- Carries one motor of a quadcopter, 276 mm from the craft's centre. 6,000 a year, half of them mirror-handed.
- Datum: craft centre, x along the arm, y to its left.
- Root clamped between two plates, the upper one reaching x = 61.5. M3 bolts at (49, 0) and (42.1, 19.5).
- A third M3 bolt at (21.6, 0) also holds the flight boards. It stays in when the arm is changed.
- Neighbouring arms lie at 90 degrees on both sides.
- Cooling fins on the -y side start 10 mm from the axis, up to x = 31.6.
- A side bar bolts on with M3 at (193, -13) and (201, -13).
- Motor: four M4 on a 25 mm circle at 45 degrees to the arm, bell 57 mm across. A screw head 5.7 mm across dips below the arm's top face on the motor's axis.
- Loads at the motor: 45 N up, 50 N sideways, 1.5 N m of torque.

Full thrust bends the arm most where the upper plate lets go, 214.5 mm from the motor. A solid beam 15 x 7.5 mm has a section modulus of 140.6 mm³ there, so 45 N gives 69 MPa and about 4 mm of rise. 7075-T6 yields near 500 MPa, so stiffness sets the thickness.

Everything is cut through one flat sheet by routing. With no step on either face, the same piece turned over serves the other hand.

The root ends in an open fork, 3.2 mm wide, round the board bolt. With that bolt slackened and the others out, the arm slides off outwards. The root widens on the +y side to take the second bolt, and stays 9 mm from the axis on the fins' side, which leaves them 1 mm.

A lug carries the side bar's bolts. The motor pad has a 14 mm hole for the screw head, with three vents. A hooked tip reaches past the bell's edge on one side, as a guard.

CAD program (FreeCAD, mm):

```python
"""Arm."""

import math
import FreeCAD as App
import Part
from FreeCAD import Vector

M3_HOLE = 3.2
M4_HOLE = 4.3
ARM_T = 7.5
ARM_REACH, ARM_W = 276, 15
ARM_ANGLES = (135, 45, -45, -135)  # front left, front right, rear right, rear left
STACK_PITCH = 30.5  # the standard M3 square of flight stacks
ROOT_BOLT = 49  # along the arm
MIDDLE_POST = (16, 43.5)
BAR_BOLTS = ((193, -13), (201, -13))  # along and across the arm
MOTOR_PCD, MOTOR_CLEARANCE = 25, 14  # four M4 and the room under the shaft
MOTOR_VENT_W, MOTOR_VENT_R = 7, 12  # between the screws, except toward the arm
EDGE = ARM_W / 2
FORK, FORK_END = M3_HOLE / 2, STACK_PITCH / math.sqrt(2) + M3_HOLE / 2
ARM_OUTLINE = [
    (6, -5.9, 1), (9.1, -9, 1), (52, -9, 20), (62, -EDGE, 20),  # the roots meet with a little play
    (179, -EDGE, 5), (188.5, -17.5, 4), (204.5, -17.5, 4), (210, -EDGE, 5),  # lug for the crossbar
    (246, -EDGE, 20), (262, -14.5, 15), (292, -14.5, 6), (292, 0.5, 5),  # motor pad
    (306, 11.5, 1), (291, 16, 40), (266, 16.5, 25), (246, EDGE, 20),  # guard tip
    (61, EDGE, 6), (56.5, 11, 5), (50.5, 12.5, 3), (49.5, 22, 5), (42.5, 27.5, 4),
    (36, 23, 4), (29, 15.5, 6), (22, 9, 6), (9.1, 9, 1), (6, 5.9, 1),
    (6, FORK, 0.5), (FORK_END, FORK, 1.55), (FORK_END, -FORK, 1.55), (6, -FORK, 0.5),  # draws off the stack bolt, so the boards stay in
]
ROOT_WINDOW = [(27, -4.5, 3), (44, -4.5, 3), (44, 14, 3), (35.5, 14, 3), (27, 6.5, 3)]  # between the plates, where the root is twice as wide as the solid beam
PAD_WINDOW = [(249, -2.7, 2.6), (264, -6, 2.6), (264, 6, 2.6), (249, 2.7, 2.6)]  # where the pad widens


def polar(radius, angle):
    return radius * math.cos(math.radians(angle)), radius * math.sin(math.radians(angle))


def turned(point, angle):
    p = App.Rotation(Vector(0, 0, 1), angle).multVec(Vector(*point, 0))
    return p.x, p.y


def outline(corners):
    """A face through corners (x, y, radius)."""
    points = [Vector(x, y, 0) for x, y, _ in corners]
    arcs = []
    for i, (_, _, radius) in enumerate(corners):
        p = points[i]
        back = (points[i - 1] - p).normalize()
        ahead = (points[(i + 1) % len(points)] - p).normalize()
        half = back.getAngle(ahead) / 2
        length = radius / math.tan(half)
        middle = p + (back + ahead).normalize() * (radius / math.sin(half) - radius)
        arcs.append((p + back * length, middle, p + ahead * length))
    edges = []
    for i, arc in enumerate(arcs):
        edges.append(Part.LineSegment(arcs[i - 1][2], arc[0]).toShape())
        edges.append(Part.Arc(*arc).toShape())
    return Part.Face(Part.Wire(edges))


def prism(corners):
    return outline(corners).extrude(Vector(0, 0, ARM_T))


def hole(diameter, x, y):
    return Part.makeCylinder(diameter / 2, ARM_T, Vector(x, y, 0))


MOTOR_HOLES = [polar(MOTOR_PCD / 2, angle) for angle in ARM_ANGLES]


def motor_vent():
    w = MOTOR_VENT_W / 2
    slot = prism([(0, -w, 2), (MOTOR_VENT_R, -w, 2), (MOTOR_VENT_R, w, 2), (0, w, 2)])
    slots = [slot.rotated(Vector(0, 0, 0), Vector(0, 0, 1), angle) for angle in (-90, 0, 90)]
    vent = hole(MOTOR_CLEARANCE, 0, 0).multiFuse(slots).removeSplitter()
    corners = [
        e for e in vent.Edges
        if abs(e.CenterOfMass.z - ARM_T / 2) < 0.01
        and abs(math.hypot(e.CenterOfMass.x, e.CenterOfMass.y) - MOTOR_CLEARANCE / 2) < 0.01
    ]
    return vent.makeFillet(1, corners)


cuts = [hole(M3_HOLE, x, y) for x, y in (turned(MIDDLE_POST, -45), (ROOT_BOLT, 0), *BAR_BOLTS)]
cuts += [prism(ROOT_WINDOW), prism(PAD_WINDOW)]
cuts.append(motor_vent().translated(Vector(ARM_REACH, 0, 0)))
cuts += [hole(M4_HOLE, ARM_REACH + x, y) for x, y in MOTOR_HOLES]

result = prism(ARM_OUTLINE).cut(cuts)
Part.show(result)
```
